This part takes the last reduction of a servo and turns its horn through ±60°, with 308 N mm stalled. Heights count from the lower face of its teeth. A hardened eight-tooth pinion of module 0.3, shifted +0.5, drives it at 6.0 mm centre distance, with teeth from -0.3 to 3.2 mm, for a reduction of 4. A hardened 1.5 mm shaft is fixed in it from below, 2.7 mm deep, and supports that end. A ball bearing, bore 5 mm and inner ring 5.9 mm outside, sits from 5.1 to 7.1 mm. The horn has a 20-tooth spline, 4.9 over the tips and 4.4 at the roots, from 8.0 to 11.6 mm, and an M2 screw reaching 3.8 mm in. A 1.5 x 4 mm steel peg at 3.8 mm height must stick out to 4.9 mm radius, to meet the ends of a fixed half ring of 4.05 mm inside radius, which stop it at 90° each way. Make 50,000 a year.

Teeth, hub, journal and spline on one short axis would take turning and two tooth-cutting operations. At 50,000 a year metal injection moulding forms them together, and only the close fits and the thread are machined.

- **Teeth:** 32, shift -0.5, tips on 9.9 mm, 3 mm wide. With 10% lost to friction, the pinion pushes with 308 / (4.8 x 0.9) = 71 N, or 24 N per mm of width. The teeth that come into mesh are induction hardened to 48 HRC; the hub stays soft.
- **Hub:** 7.6 mm across, 0.25 mm clear of the ring. The peg's hole is reamed to 1.485 mm and starts 0.9 mm from the axis, so the 4 mm peg ends at 4.9.
- **Bearing:** a 5.8 mm shoulder touches only the inner ring. The journal is ground to 5.005 mm for a light press.
- **Shaft seat:** reamed to 1.485 mm, a 0.015 mm press.
- **Top:** the spline is moulded to size, and M2 is tapped 4.8 mm deep.

The model, in CadQuery:

```python
"""Output gear.

z = 0 is the lower face of its teeth. Heights named *_Z count from the servo's base, 24 mm lower.
"""

import math
import cadquery as cq

MODULE = 0.3
BACKLASH = 0.08  # in a mesh: room for the scatter of the moulded seats, and for the gears' runout
STAGE_4 = (MODULE, 8, 32, BACKLASH)
PRESSURE_ANGLE = 20
SHIFT = 0.5  # plus on the pinions, minus on the wheels: the centre distances stay standard
HOB_SINK = 0.03  # the pinions are hobbed so much deeper, which thins their teeth and clears the wheels' tips
SHAFT_D = 1.5
FINE_PRESS = 0.015  # a ground pin in a reamed hole
WHEEL_4_Z, WHEEL_4_W = 24, 3
BREAK, LEAD_IN = 0.1, 0.3  # chamfers on small turned pieces, and on what is pushed into a bore
BEARING_BORE = 5
BEARING_Z = 29.1
JOURNAL_D, JOURNAL_NOSE_D = BEARING_BORE + 0.005, BEARING_BORE - 0.06  # k5, and its lead-in
HUB_D, HUB_Z, SHOULDER_D = 7.6, 28.9, 5.8
PEG_D, PEG_L, PEG_Z, PEG_R = 1.5, 4, 27.8, 0.9  # ISO 2338 pin; PEG_R: its inner end
PEG_HOLE = PEG_D - FINE_PRESS
SPLINE_TEETH, SPLINE_D, SPLINE_ROOT_D = 20, 4.9, 4.4  # 20-tooth servo spline, with straight vee flanks
SPLINE_LAND = 0.12  # on the tips and in the roots
JOURNAL_TOP_Z, SPLINE_Z, OUTPUT_TOP_Z = 31.5, 31.8, 35.6
HORN_SCREW_D = 2
TAP_DRILL, TAP_DEPTH, TAP_DRILL_DEPTH = 1.6, 4.8, 6.4
SHAFT_SEAT_D = SHAFT_D - FINE_PRESS
SHAFT_SEAT_L = 2.7


def wheel_d(stage):
    module, _, teeth = stage[:3]
    return module * (teeth + 2 * (1 - SHIFT))


def wheel_teeth(stage):
    """Their number, shift and thinning: the wheel gives all the backlash that the pinion doesn't."""
    return stage[2], -SHIFT, stage[3] - 2 * HOB_SINK * math.tan(math.radians(PRESSURE_ANGLE))


def tooth_outline(stage, teeth, shift, thinning, tip_d):
    """Involute teeth, the first on +x."""
    module, pressure = stage[0], math.radians(PRESSURE_ANGLE)
    pitch_r = module * teeth / 2
    base_r = pitch_r * math.cos(pressure)
    root_r, tip_r = pitch_r - (1.25 - shift) * module, tip_d / 2
    thickness = module * (math.pi / 2 + 2 * shift * math.tan(pressure)) - thinning

    def polar(r, angle):
        return r * math.cos(angle), r * math.sin(angle)

    def flank(r, middle, side):
        roll = math.acos(base_r / max(r, base_r))
        half = thickness / (2 * pitch_r) + math.tan(pressure) - pressure - math.tan(roll) + roll
        return polar(r, middle + side * half)

    step, mid_r = 2 * math.pi / teeth, (base_r + tip_r) / 2
    outline = cq.Workplane("XY").moveTo(*flank(root_r, 0, -1))
    for middle in (k * step for k in range(teeth)):
        outline = (
            outline.lineTo(*flank(base_r, middle, -1))
            .threePointArc(flank(mid_r, middle, -1), flank(tip_r, middle, -1))
            .threePointArc(polar(tip_r, middle), flank(tip_r, middle, 1))
            .threePointArc(flank(mid_r, middle, 1), flank(base_r, middle, 1))
            .lineTo(*flank(root_r, middle, 1))
            .threePointArc(polar(root_r, middle + step / 2), flank(root_r, middle + step, -1))
        )
    return outline.close()


def spline_outline():
    """The spline's section, a tooth on +x."""
    tip_r, root_r = SPLINE_D / 2, SPLINE_ROOT_D / 2
    step, half = 360 / SPLINE_TEETH, SPLINE_LAND / 2
    tooth = ((tip_r, -half, 0), (tip_r, half, 0), (root_r, -half, step / 2), (root_r, half, step / 2))
    points = []
    for k in range(SPLINE_TEETH):
        for r, y, turn in tooth:
            a = math.radians(k * step + turn)
            points.append((r * math.cos(a) - y * math.sin(a), r * math.sin(a) + y * math.cos(a)))
    return cq.Workplane("XY").polyline(points).close()


def output_body(journal_d):
    """The output gear above its teeth: hub, shoulder and journal for the MR85 bearing, and the spline."""
    hub, shoulder, journal, spline, top = (z - WHEEL_4_Z for z in (HUB_Z, BEARING_Z, JOURNAL_TOP_Z, SPLINE_Z, OUTPUT_TOP_Z))
    splined_end = (
        cq.Workplane("XZ")
        .polyline([(0, spline), (SPLINE_D / 2 + BREAK, spline), (SPLINE_D / 2 + BREAK, top - LEAD_IN - BREAK),
                   (SPLINE_D / 2 - LEAD_IN, top), (0, top)])
        .close()
        .revolve(360, (0, 0), (0, 1))
        .intersect(spline_outline().extrude(top))
    )
    turned = (
        cq.Workplane("XZ")
        .polyline([(0, WHEEL_4_W), (HUB_D / 2, WHEEL_4_W), (HUB_D / 2, hub), (SHOULDER_D / 2, hub), (SHOULDER_D / 2, shoulder),
                   (journal_d / 2, shoulder), (journal_d / 2, journal - LEAD_IN), (JOURNAL_NOSE_D / 2, journal),
                   (JOURNAL_NOSE_D / 2, spline), (0, spline)])
        .close()
        .revolve(360, (0, 0), (0, 1))
    )
    return turned.union(splined_end)


body = output_body(JOURNAL_D)

# the centre shaft's seat, on which the journal is sized, with the drill's point
seat_r, sink_r = SHAFT_SEAT_D / 2, SHAFT_D / 2 + 2 * BREAK
shaft_seat = (
    cq.Workplane("XZ")
    .polyline([(0, 0), (sink_r, 0), (seat_r, sink_r - seat_r), (seat_r, SHAFT_SEAT_L),
               (seat_r - BREAK, SHAFT_SEAT_L), (0, SHAFT_SEAT_L + SHAFT_D / 4)])
    .close()
    .revolve(360, (0, 0), (0, 1))
)

# the peg's hole, with the drill's point
peg_hole = (
    cq.Workplane("XZ", origin=(0, 0, PEG_Z - WHEEL_4_Z))
    .polyline([(PEG_R - PEG_D / 4, 0), (PEG_R, PEG_HOLE / 2 - BREAK), (PEG_R, PEG_HOLE / 2),
               (PEG_R + PEG_L, PEG_HOLE / 2), (PEG_R + PEG_L, 0)])
    .close()
    .revolve(360, (0, 0), (1, 0))
)

gear = (
    tooth_outline(STAGE_4, *wheel_teeth(STAGE_4), wheel_d(STAGE_4))
    .extrude(WHEEL_4_W)
    .union(body)
    .cut(shaft_seat)
    .faces(">Z").workplane(origin=(0, 0, 0)).hole(HORN_SCREW_D, TAP_DEPTH)
    .faces(">Z").workplane(origin=(0, 0, 0)).hole(TAP_DRILL, TAP_DRILL_DEPTH)
    .cut(peg_hole)
)

result = gear
```
